An actuator that lifts the broom of a floor sweeper hangs from this piece, which is welded to a flat steel seat 50 mm long and 55 mm high on the chassis side. From the seat's lower front corner, the actuator's 6.2 mm pin lies 52 mm forward and 217 mm up, square to the seat; the actuator's eye is 20 mm wide, starts 0.65 mm outboard of this piece, and pulls downward with up to 1,500 N if it stalls. From 14 mm below the pin, the actuator's body fills the same plane; it swings about the pin as the broom moves, and its lower end reaches up to 46 mm behind the pin's axis. The chassis is powder coated, and 300 are needed yearly.

The actuator's body blocks the direct way down from the pin, so the lug is shaped like a gallows: a post rises from the seat behind the body, and a short arm reaches forward to the pin. It is flat, so I laser-cut it from 7.94 mm mild steel and weld it on.

The post tapers upward from the seat's full 50 mm. Its narrowest loaded part, just below the arm, is about 30 mm wide. At stall the forward offset gives 87 MPa there, the sideways offset of 14.6 mm adds 70 MPa, and direct pull adds 6 MPa. The sum of 163 MPa stays below the 235 MPa yield.

The arm's lower edge runs 4 to 11 mm below the pin's axis, clear of the body. The inside corner is rounded, and the 6.4 mm hole lets the pin slide in after coating.

The part in CadQuery (millimetres):

```python
"""Lift lug. y: rear, z: up; the origin lies on the floor under the sweeper's rear axle, and the seat's lower front corner at y = -368, z = 345.
The outboard face is at x = 0, the face on the seat at x = 7.94."""

import math
import cadquery as cq

T4 = 7.94
DECK = 400
LIFT_AT = (-395, 318)
BROOM_RAM_Y = -420
LUG_SEAT = (-368, -318, 345, DECK)
RAM_SHORT = 205
RAM_STROKE = 40


def ram_anchor(eye, y):
    """Where the upper pin of an actuator lies."""
    return y, eye[1] + math.sqrt((RAM_SHORT + RAM_STROKE) ** 2 - (y - eye[0]) ** 2)


y, z = ram_anchor(LIFT_AT, BROOM_RAM_Y)
y0, y1, low, top = LUG_SEAT

# Each corner: y, z, radius
outline = [
    (y0, low, 8),
    (y1, low, 8),
    (y1, top, 40),
    ((y0 + y1) / 2, z + 22, 20),
    (y - 11, z + 11, 8),
    (y - 11, z - 11, 8),
    (y0, z - 4, 8),
]

result = (
    cq.Workplane("YZ")
    .polyline([(py, pz) for py, pz, _ in outline])
    .close()
    .moveTo(y, z)
    .circle(6.4 / 2)
    .extrude(T4)
)
for py, pz, radius in outline:
    result = result.edges(cq.selectors.NearestToPointSelector((T4 / 2, py, pz))).fillet(radius)
```
